Each of a cabinet's four doors has a level stiffener near its top and another near its bottom, welded to the inside of a 1.5 mm steel skin, which makes 40 a year. A foam seal 8 mm wide and 8 mm thick is glued to the stiffener's back and should be squeezed to between 5 and 6 mm against the case, whose face lies 20.5 mm from the skin's inner face when the door is shut. Along the door it may start 35 mm from the cabinet's outer edge and must end 9 mm from the cabinet's middle, 550 mm from that edge; upright stiffeners butt against it, and the bottom one also holds a door stop's bracket that brings up to 410 N.

The seal settles the depth. With 20.5 mm between skin and case, a 15 mm member leaves 5.5 mm, the middle of the wanted squeeze. Square steel tube, 15 × 15 × 1.5 mm, is stock at that size and gives a flat back wider than the 8 mm strip of foam.

The length is 550 − 35 − 9 = 506 mm. Both ends are sawn square. The uprights butt against the tube's side, so no mitres are needed.

A folded strip could also carry the seal, but an open section twists when the door stop pulls on it. The closed tube resists that, and the stop's bracket can be welded to both tube and skin. S235 welds readily to the door's sheet, and the frame is powder coated together with the door.

CAD program (OpenSCAD, mm):

```openscad
// Door rail.

$fn = 96;

CAB_W = 1100;
CAB_MID = CAB_W / 2;
SKIN = 1.5;
// the frame in each door
FRAME_TUBE = 15;
FRAME_HINGE = 35;
FRAME_EDGE = 9;
FRAME_W = CAB_MID - FRAME_EDGE - FRAME_HINGE;
eps = 0.01;

module box_tube(width, height, wall, length) {
    difference() {
        cube([length, width, height], center = true);
        cube([length + 2 * eps, width - 2 * wall, height - 2 * wall], center = true);
    }
}

box_tube(FRAME_TUBE, FRAME_TUBE, SKIN, FRAME_W);
```
